In a cart-lifting robot's welded chassis, each front lift seat stands on the deck well outside the side rail, and the deck alone would sag under it. Please design the prop; we need 1,200 a year.

Datum: the corner where the rail's outer face meets the top of the floor plate. The deck's underside is 120 mm up. The deck is 12 mm thick and may be slotted. The floor plate reaches 22 mm out from the rail.

The seat brings 4 kN down at 127 mm from the rail. Two props share it, and the nearer takes 2.2 kN.

A caster swings below: up to 55 mm above the floor plate, stay within 60 mm of the rail. A moving arm passes 142 mm out. Dry indoor use.

The prop has to reach out under the seat while its lower outer corner stays open for the caster. That makes it a bracket on edge: laser-cut 8 mm S355, welded to rail, floor and deck.

It runs 134 mm along the deck, past the load at 127 mm, and ends 8 mm short of the moving arm. The foot is only 20 mm wide, so it stands fully on the floor plate. From there the edge climbs steeply to a knee 34 mm out and 50 mm up, inside the caster's limit, and then slopes to a 16 mm deep tip. The knee has a 30 mm radius, since a sharp inner corner would gather stress.

With 2.2 kN at 127 mm, bending along the sloping arm stays under 40 MPa, even if the deck gives no help.

One tab, 20 mm long and 6 mm high, enters a slot in the deck at mid-length and locates the plate for welding.

CAD program (FreeCAD, mm):

```python
"""Seat gusset. Props the deck under a front seat, clear of the caster's swing."""

import FreeCAD as App
import Part
from FreeCAD import Vector

PLATE_T = 8
WEB_H = 120
TAB = (20, 6)
SEAT_GUSSET_L, SEAT_GUSSET_FOOT, SEAT_GUSSET_KNEE, SEAT_GUSSET_TIP = 134, 20, (34, 50), 16


def on_edge(points, t, tabs=()):
    """A plate that stands on edge. A third number rounds that corner."""
    corners = [Vector(p[0], p[1], -t / 2) for p in points]
    face = Part.Face(Part.makePolygon(corners + corners[:1]))
    plate = face.extrude(Vector(0, 0, t))
    for x, y, r in (p for p in points if len(p) == 3):
        edges = [e for e in plate.Edges if e.CenterOfMass.distanceToPoint(Vector(x, y, 0)) < 0.001]
        plate = plate.makeFillet(r, edges)
    for x, y in tabs:
        tab = Part.makeBox(TAB[0], 2 * TAB[1], t, Vector(x - TAB[0] / 2, y - TAB[1], -t / 2))
        plate = plate.fuse(tab)
    return plate.removeSplitter()


points = [(0, 0), (SEAT_GUSSET_FOOT, 0), (*SEAT_GUSSET_KNEE, 30), (SEAT_GUSSET_L, WEB_H - SEAT_GUSSET_TIP, 4), (SEAT_GUSSET_L, WEB_H), (0, WEB_H)]

result = on_edge(points, PLATE_T, [(SEAT_GUSSET_L / 2, WEB_H)])
Part.show(result)
```
